- Job: the visible top of a low rack carrier, closing the gap between its walls and a round lifting plate.
- Datum: floor under the plate's axis, z up, in mm.
- Walls: outer faces at x = ±340 and y = ±450, corners on a radius of 487, top edge at z = 268. The cover overlaps them from outside.
- Plate: 648 across, underside at z = 291 when down. The cover must lift off over it.
- A rubber ring, 658 across, stands inside the opening up to z = 288.
- Bonded stiffeners at both ends and four side brackets meet the underside at z = 284.
- Room: 700 wide, and a turning radius of 500.
- It carries no load but a leaning hand. Dry, indoors.
- 50 a year, with a clean white outside.

The shape is a shallow shell about 0.9 m long, wanted 50 times a year. Vacuum forming in white ABS gives it from one cheap tool; injection moulding would need a far larger one. The tool is hollow, so the outside is the exact face.

The sheet is 3 mm. The rim runs from z = 259 to 287, overlaps the walls by 9 mm and leaves 2 mm beside them at its foot. Its sides have 3° of draft, and the top edge has a radius of 8 so that the sheet is not drawn thin into a sharp corner.

The round opening is routed afterwards to 662. That clears the plate by 7 mm all round and the rubber ring by 2.

At the middle of each long side only 14 mm remain between the opening and the outside. This is the weak place when the cover is handled off the vehicle.

CAD program (FreeCAD, mm):

```python
"""Cover."""

import math
import FreeCAD as App
import Part
from FreeCAD import Vector

CENTRE = [(0, 0)]
WIDTH, LENGTH, SWING_R = 690, 910, 492  # the corner faces lie on the turning circle
COVER_LOW, COVER_TOP, COVER_T, COVER_DRAFT = 259, 287, 3, 3
COVER_EDGE_R, COVER_CORNER_R, COVER_OPENING = 8, 18, 662


def drill(shape, z, points, d, depth):
    """Holes into a face whose z points out of the metal."""
    for x, y in points:
        shape = shape.cut(Part.makeCylinder(d / 2, depth, Vector(x, y, z - depth)))
    return shape


def polar(centre, radius, angle):
    return centre + Vector(radius * math.cos(angle), radius * math.sin(angle), 0)


def body_plan(inset, corner_r, z):
    """The eight-sided plan: a rectangle whose corners are cut by the turning circle."""
    half_w, half_l, swing = WIDTH / 2 - inset, LENGTH / 2 - inset, SWING_R - inset

    # centres of the two corner roundings in the first quadrant
    x1, y2 = half_w - corner_r, half_l - corner_r
    y1 = math.sqrt((swing - corner_r) ** 2 - x1 ** 2)
    x2 = math.sqrt((swing - corner_r) ** 2 - y2 ** 2)
    c1, c2 = Vector(x1, y1, 0), Vector(x2, y2, 0)
    a1, a2 = math.atan2(y1, x1), math.atan2(y2, x2)

    # three arcs in a row: rounding, turning circle, rounding
    quarter = [
        polar(c1, corner_r, 0),
        polar(c1, corner_r, a1 / 2),
        polar(c1, corner_r, a1),
        polar(Vector(0, 0, 0), swing, (a1 + a2) / 2),
        polar(c2, corner_r, a2),
        polar(c2, corner_r, (a2 + math.pi / 2) / 2),
        polar(c2, corner_r, math.pi / 2),
    ]
    points = []
    for sx, sy in ((1, 1), (-1, 1), (-1, -1), (1, -1)):
        placed = [Vector(sx * p.x, sy * p.y, z) for p in quarter]
        points += placed if sx * sy > 0 else placed[::-1]

    edges = []
    for i in range(0, len(points), 7):
        for j in (i, i + 2, i + 4):
            edges.append(Part.Arc(points[j], points[j + 1], points[j + 2]).toShape())
        edges.append(Part.makeLine(points[i + 6], points[(i + 7) % len(points)]))
    return Part.Wire(edges)


def cover_body(inset, drop=0):
    """The cover's outer form, or with an inset the room inside it."""
    levels = []
    for z in (COVER_LOW - drop, COVER_TOP - inset):
        lean = inset + (z - COVER_LOW) * math.tan(math.radians(COVER_DRAFT))
        levels.append(body_plan(lean, COVER_CORNER_R - lean, z))
    body = Part.makeLoft(levels, True, True)
    rim = [e for e in body.Edges if e.CenterOfMass.z > COVER_TOP - inset - 0.1]
    return body.makeFillet(COVER_EDGE_R - inset, rim)


part = cover_body(0)
part = part.cut(cover_body(COVER_T, drop=1))
part = drill(part, COVER_TOP, CENTRE, COVER_OPENING, 2 * COVER_T)

result = part
Part.show(result)
```
